Motor leads rise through the middle of a robot's base joint, which is full of grease and turning gears. A fixed tube must keep the two apart.

Datum: the reducer's seat in the base, z = 0, upward positive.

1. Below the seat the base has a recess 94.4 mm across and 6.1 mm deep. Under it, a guide ring's mouth opens to 71 mm.
2. The reducer's fixed carrier sits on z = 0 and has an 80.2 mm bore. An O-ring of 2 mm cord lies in its underside, in a groove 84.3 to 89.7 mm across and 1.5 mm deep, and needs a flat face to seal on. Above it a gear with an 86 mm bore turns round the tube.
3. A lip seal for an 80 mm shaft, held in the turret, runs at z = 211 to 221 at up to 28 rpm.
4. A rubber grommet's underside is at z = 227 and turns with the turret.
5. Thirteen leads pass, 62 mm across where they fan out, and twist half a turn each way.

Yearly need: 300.

The bore is 71 mm: it clears the 62 mm fan of leads and continues the guide ring's mouth without a step. Both ends have 1.5 mm chamfers, because the leads move against them.

The outside is 80 mm, so the carrier's 80.2 mm bore centres the tube and the turning gear clears it by 3 mm. That leaves a wall of 4.5 mm. A collar, 94 mm across and 6 mm thick, drops into the base's recess, and the carrier then shuts it in. The carrier's O-ring presses on the collar's upper face, so no grease creeps down outside the tube to the leads. The recess leaves the collar 0.1 mm of play in height, so retaining compound in it, which cures once the carrier has centred the tube, keeps the tube from turning with the seal.

The tube ends at z = 223, 4 mm under the grommet. Of its top 16 mm, the lower 11 mm are the seal's land and the upper 5 mm its lead-in. A lip would wear a groove in soft steel, so this land is induction-hardened and ground to 79.9 mm. C45 hardens well enough for that. The seal comes down over the top edge lip first. A 1 mm chamfer at 45° would narrow the end only to 77.9 mm, where a seal for an 80 mm shaft wants about 75.5 mm, and the lip might fold back. So the end has a taper 2.2 mm deep and 5 mm long, which narrows it to 75.5 mm and leaves a rim 0.75 mm wide round the bore's chamfer; the lip, at about z = 213.5, still runs on the full land. Turning from thick-walled tube saves boring out a solid bar, and the rest is blackened against rust.

The model, in CadQuery:

```python
"""Cable tube. ."""

import cadquery as cq

J1_SEAL_BORE = 80
LAND = 0.1  # what is plunge-ground off a shaft where a seal's lip runs, after induction hardening
J1_UNIT_OUT = 135
TUBE_D, TUBE_BORE, TUBE_COLLAR, TUBE_COLLAR_T, TUBE_TOP, TUBE_LAND = 80, 71, 94, 6, 360, 16
TUBE_TAPER, TUBE_TAPER_LENGTH = 2.2, 5  # the seal's lead-in: it narrows the top to 75.5, so that the lip doesn't fold back
DISC_Z = 272
COLLAR_CHAMFER, BORE_CHAMFER = 1, 1.5

J1_SEAT_Z = DISC_Z - J1_UNIT_OUT
TUBE_LENGTH = TUBE_TOP - J1_SEAT_Z
LAND_R = (J1_SEAL_BORE - LAND) / 2

# Corners (radius, height): up the outside, then down the bore
CABLE_TUBE = [
    (TUBE_COLLAR / 2 - COLLAR_CHAMFER, -TUBE_COLLAR_T),
    (TUBE_COLLAR / 2, -TUBE_COLLAR_T + COLLAR_CHAMFER),
    (TUBE_COLLAR / 2, 0),
    (TUBE_D / 2, 0),
    (TUBE_D / 2, TUBE_LENGTH - TUBE_LAND),
    (LAND_R, TUBE_LENGTH - TUBE_LAND),
    (LAND_R, TUBE_LENGTH - TUBE_TAPER_LENGTH),  # the taper stands in for the top chamfer
    (LAND_R - TUBE_TAPER, TUBE_LENGTH),
    (TUBE_BORE / 2 + BORE_CHAMFER, TUBE_LENGTH),
    (TUBE_BORE / 2, TUBE_LENGTH - BORE_CHAMFER),
    (TUBE_BORE / 2, -TUBE_COLLAR_T + BORE_CHAMFER),
    (TUBE_BORE / 2 + BORE_CHAMFER, -TUBE_COLLAR_T),
]

result = cq.Workplane("XZ").polyline(CABLE_TUBE).close().revolve(360, (0, 0), (0, 1))
```
